- Window pane for the guard doors of a stringer's ribbon bay. Operators watch the spools through it, and it keeps their hands off them.
- Four doors a machine, 400 panes a year.
- The door is a folded steel pan, 505.5 mm wide and 789 mm high. Its window is 353.5 x 605 mm, centred.
- The pane goes on the inside of the door sheet, where the pan is 17 mm deep.
- On the handle side, screw heads begin 32.7 mm outside the window's edge. The other sides are free for at least 45 mm.
- It carries only its own weight, and moves with the door.
- The air may hold some isopropanol vapour from the flux.

Watching and guarding call for a clear sheet larger than the window. I chose tinted acrylic, 4 mm thick, laser-cut to 393.5 x 645 mm with 5 mm corner radii.

The pane overlaps the window by 20 mm all round. That leaves 12.7 mm to the handle's screw heads and gives glazing tape a broad seat. The pane weighs about 1.2 kg, so the tape is sheared by only 12/39900 = 0.0003 N/mm². With tape there are no clamping strips and no holes in the acrylic, where cracks could start.

Acrylic has a weakness here: isopropanol can craze it where it is under stress, and laser-cut edges hold some stress. The edges lie behind the door sheet, out of reach of a cloth that wipes the outside, but the pane should be cleaned with soapy water and not with solvent. The vapour in the bay does reach the edges, as they are on the inside of the door. So the panes must be annealed after cutting, before the tape goes on: about four hours at 80 °C, then slow cooling in the oven. This takes out most of the stress.

CAD program (FreeCAD, mm):

```python
"""Ribbon pane."""

import FreeCAD as App
import Part
from FreeCAD import Vector

DOOR_GAP = 3
DOOR_WIDTH = {"Ribbon guard door": (1120 - 100 - DOOR_GAP) / 2 - DOOR_GAP}
PANE_MARGIN, PANE_HEIGHT, PANE_T, PANE_LAP = 76, 605, 4, 20


def slab(u, v, span, radius):
    """A rectangle with round corners, extruded."""
    low, high = span
    box = Part.makeBox(u, v, high - low, Vector(-u / 2, -v / 2, low))
    corners = [e for e in box.Edges if abs(e.CenterOfMass.z - (low + high) / 2) < 0.001]
    return box.makeFillet(radius, corners)


def pane(width):
    return slab(width - 2 * (PANE_MARGIN - PANE_LAP), PANE_HEIGHT + 2 * PANE_LAP, (-PANE_T, 0), 5)


result = pane(DOOR_WIDTH["Ribbon guard door"])
Part.show(result)
```
